This piece joins a drone's carbon arm tube, 40 mm outside, to the hinge fork on the frame, and must turn by up to 123° about either of the fork's two pins. Taking the point midway between the pins as datum, the 8 mm pins stand 28 mm to each side and lean 7° outward at the top, between ears 38.7 mm apart, in flanged bushes of 10 mm outside with a 15 × 1 mm flange; the fork's back is 20 mm behind, the tube starts 25 mm out and has a 5.1 mm hole through it, top to bottom, at 68 mm, and a 13 mm cable sheath in a 22 mm sleeve runs through the middle from 10 mm out. A rotor lifts with up to 325 N at 663 mm from the datum, in rain and pesticide, and 4,000 are needed a year.

A round sleeve has to grow into two tilted plates with an open bay between them. At 4,000 a year, die casting in A380 gives that in one shot, with a slide at each end. Only the fits are machined afterwards.

The tube is bonded into a 40.2 mm bore, 60 mm deep. About its middle the thrust makes 198 N m, so the peak pressure on the tube is 6 × 198,000 / (40 × 60²) = 8 MPa. Half the depth would quadruple it. The sleeve is 50 mm across, and two M5 holes take short screws that peg the tube without crossing its bore.

The lugs are 6 mm thick with 28 mm eyes, which leaves 9 mm round each bush. Their outer faces are spot-faced 36.3 mm apart, so with two flanges there is 0.4 mm of play in the fork.

A ring with a 22 mm bore at the inner end holds the cable's sleeve. The cable crosses the open bay, where nothing closes on it.

CAD program (build123d, mm):

```python
"""Arm root."""

import math
from build123d import *

UP = (Align.CENTER, Align.CENTER, Align.MIN)
DOWN = (Align.CENTER, Align.CENTER, Align.MAX)
FAR = 1000
DRAFT = 1
LEAD_IN = 0.5
WIRE_HOLE = 22
HINGE_TILT = 7  # the front arms fold upward and the rear arms downward
PIN_Y = 28
PIN_GRIP = 50
FORK_H = PIN_GRIP - 0.6
FORK_GAP = 38.7
EAR_R = 10
FORK_W = 2 * (PIN_Y + EAR_R)
BUSH_D = 10
BUSH_FLANGE = 15
BUSH_LIP = 1
KNUCKLE_PLAY = 0.4  # between the fork's ears, which stay as extruded
KNUCKLE_D, KNUCKLE_H = 28, FORK_GAP - 2 * BUSH_LIP - KNUCKLE_PLAY
LUG_T, LUG_REACH, LUG_BACK = 6, 46, -7
SLEEVE_D, SLEEVE_FLATS, SLEEVE_FROM, SLEEVE_TO = 50, 48.4, 24, 85
MOUTH_X, MOUTH_D, MOUTH_L = 10, 30, 4  # the loom crosses an open bay between the lugs, where nothing closes on it
TUBE_D = 40
TUBE_FROM = 25
TUBE_SEAT = TUBE_D + 0.2  # with room for the epoxy
TUBE_BOLT_X = 68


def tan(degrees):
    return math.tan(math.radians(degrees))


def cos(degrees):
    return math.cos(math.radians(degrees))


def sin(degrees):
    return math.sin(math.radians(degrees))


def anticlockwise(points):
    turn = sum(a[0] * b[1] - a[1] * b[0] for a, b in zip(points, [*points[1:], points[0]]))
    return list(points) if turn > 0 else list(points)[::-1]


def outline(points, radius=0, inset=0, plane=Plane.XY):
    """A polygon with rounded corners, as a sketch on a plane."""
    with BuildSketch(plane) as sketch:
        Polygon(*anticlockwise(points), align=None)
        if inset:
            offset(amount=-inset, kind=Kind.INTERSECTION)
        if radius:
            fillet(sketch.vertices(), radius)
    return sketch.sketch


def bore(d, depth):
    """A plain hole from the current places, along their -z."""
    Cylinder(d / 2, depth, align=DOWN, mode=Mode.SUBTRACT)


def through(d, length=FAR):
    Cylinder(d / 2, length, mode=Mode.SUBTRACT)


PIN_FRAME = Rot(0, HINGE_TILT, 0)


def lug_plan():
    """Two eyes on a plate that runs out along the sleeve."""
    eye = lambda angle: (KNUCKLE_D / 2 * cos(angle), PIN_Y + KNUCKLE_D / 2 * sin(angle))
    half = [(LUG_BACK, 12), eye(210), (0, PIN_Y), eye(56), (LUG_REACH, 14)]
    with BuildSketch(Plane(PIN_FRAME)) as plan:
        Polygon(*anticlockwise([*half, (LUG_REACH + 0.5, 0), *[(x, -y) for x, y in reversed(half)]]), align=None)
        with Locations((0, PIN_Y), (0, -PIN_Y)):
            Circle(KNUCKLE_D / 2)
    return plan.sketch


def arm_root_casting():
    """As cast: the tube's seat and the mouth are cored under size, and the two lugs have no holes."""
    seat, mouth = TUBE_SEAT / 2, WIRE_HOLE / 2
    depth = SLEEVE_TO - TUBE_FROM
    tip, outer = PIN_Y + KNUCKLE_D / 2 + 1, KNUCKLE_H / 2 + 0.05
    rise = tip * tan(DRAFT)
    with BuildPart() as lugs:
        extrude(lug_plan(), FORK_H, both=True)
        across = Plane(PIN_FRAME * Plane.YZ.location)
        with BuildSketch(across):
            for way in (-1, 1):
                add(outline([(y, way * z) for y, z in ((0, outer + rise), (tip, outer), (tip, outer - LUG_T), (0, outer - LUG_T - rise), (-tip, outer - LUG_T), (-tip, outer))]))
        extrude(amount=FORK_W, both=True, mode=Mode.INTERSECT)
    with BuildPart() as root:
        revolve(outline([(MOUTH_X, 0), (MOUTH_X, mouth - 0.5), (MOUTH_X + 0.4, MOUTH_D / 2), (SLEEVE_FROM, SLEEVE_D / 2), (SLEEVE_TO, SLEEVE_D / 2), (SLEEVE_TO, 0)]), Axis.X)
        flat, edge = SLEEVE_FLATS / 2, SLEEVE_FLATS / 2 - SLEEVE_D * tan(DRAFT)
        extrude(outline([(0, flat), (SLEEVE_D, edge), (SLEEVE_D, -edge), (0, -flat), (-SLEEVE_D, -edge), (-SLEEVE_D, edge)], plane=Plane.YZ), FAR, both=True, mode=Mode.INTERSECT)
        add(lugs.part)
        revolve(outline([(MOUTH_X, 0), (MOUTH_X, mouth - 0.5), (MOUTH_X + MOUTH_L, mouth - 0.3), (MOUTH_X + MOUTH_L + 1, mouth + 3.5), (TUBE_FROM - 4, seat - 2.6), (TUBE_FROM + 0.5, seat - 2.4), (TUBE_FROM + 0.5, seat - 0.4 - depth * tan(DRAFT)),
                         (SLEEVE_TO, seat - 0.4), (SLEEVE_TO, 0)]), Axis.X, mode=Mode.SUBTRACT)
    return root.part


with BuildPart() as root:
    add(arm_root_casting())
    with Locations(Plane.YZ.offset(SLEEVE_TO)):
        CounterSinkHole(TUBE_SEAT / 2, TUBE_SEAT / 2 + LEAD_IN, SLEEVE_TO - TUBE_FROM, 90)
        bore(WIRE_HOLE, SLEEVE_TO - MOUTH_X)
    with Locations(PIN_FRAME * Pos(0, PIN_Y), PIN_FRAME * Pos(0, -PIN_Y)):
        with Locations(Location(), Rot(180, 0, 0)):
            with Locations((0, 0, KNUCKLE_H / 2)):
                Cylinder(BUSH_FLANGE / 2 + 0.5, BUSH_LIP, align=UP, mode=Mode.SUBTRACT)
                CounterSinkHole(BUSH_D / 2, BUSH_D / 2 + LEAD_IN, KNUCKLE_H / 2, 90)
    with Locations((TUBE_BOLT_X, 0)):
        through(5)

result = root.part
```
